A wafer blade of 2.66 mm aluminium has vacuum channels milled into its underside. Design the cover that closes them. Coordinates start at the blade's vacuum port, with y toward the tip.

- Channels are 3.4 mm wide. Their centre lines run from (0, 0) to (0, 132), and from there on each side through (±41, 146) to (±56, 210).
- They are cut 1.3 mm deep from the underside. At least 0.8 mm of that must stay open for air.
- The cover must lie flush in a recess made to suit it.
- Vacuum of 60 kPa also passes through the cover at the port, which is 2.4 mm across. A seal ring of 6 mm outside diameter presses on the cover there.
- Countersunk holes in the underside begin 9.2 mm either side of the centre line near the port.
- Production is 600 a year.

One forked strip covers the whole channel, so there are no joints between pieces to leak. I laser-cut it from 0.46 mm 5052 sheet, which needs no tool for this outline, and anodise it. It is bonded into its recess.

The thickness comes out of the channel's depth: 1.3 - 0.46 leaves 0.84 mm for air, just over the limit. The vacuum pulls on a span of only 3.4 mm, which sheet this thin carries easily.

The strip is 10 mm wide with round ends. That gives 3.3 mm of bonding land on each side of the channel. At the port, the 6 mm seal ring lies wholly on the strip with 2 mm to spare all round, so it never crosses the glue line. The edge stays 4.2 mm from the countersinks. A 2.4 mm hole continues the port.

CAD program (CadQuery, mm):

```python
"""Channel strip. The origin lies 128 mm behind the vacuum port, level with the blade's top face; y runs toward the tip and z up, so the strip's underside is at z = -2.66."""

import math
import cadquery as cq

SIDES = (-1, 1)


def slot(a, b, width, low, high):
    dx, dy = b[0] - a[0], b[1] - a[1]
    return (
        cq.Workplane("XY", origin=((a[0] + b[0]) / 2, (a[1] + b[1]) / 2, low))
        .slot2D(math.hypot(dx, dy) + width, width, math.degrees(math.atan2(dy, dx)))
        .extrude(high - low)
    )


BLADE_T = 2.66
PORT_Y = 128
PORT_D = 2.4
PADS = [(0, 260), (-56, 338), (56, 338)]
CHANNEL_RUNS = [((0, PORT_Y), PADS[0])] + [run for side in SIDES for run in ((PADS[0], (side * 41, 274)), ((side * 41, 274), (side * 56, 338)))]
STRIP_W = 10
STRIP_T = 0.46


def port(low, high):
    """The vacuum's hole through the strip."""
    return cq.Workplane("XY", origin=(0, PORT_Y, low - 1)).circle(PORT_D / 2).extrude(high - low + 2)


def make_blind_strip():  # the strip before its port is drilled
    strip = cq.Workplane("XY")
    for a, b in CHANNEL_RUNS:
        strip = strip.union(slot(a, b, STRIP_W, -BLADE_T, STRIP_T - BLADE_T))
    return strip


result = make_blind_strip().cut(port(-BLADE_T, 0))
```
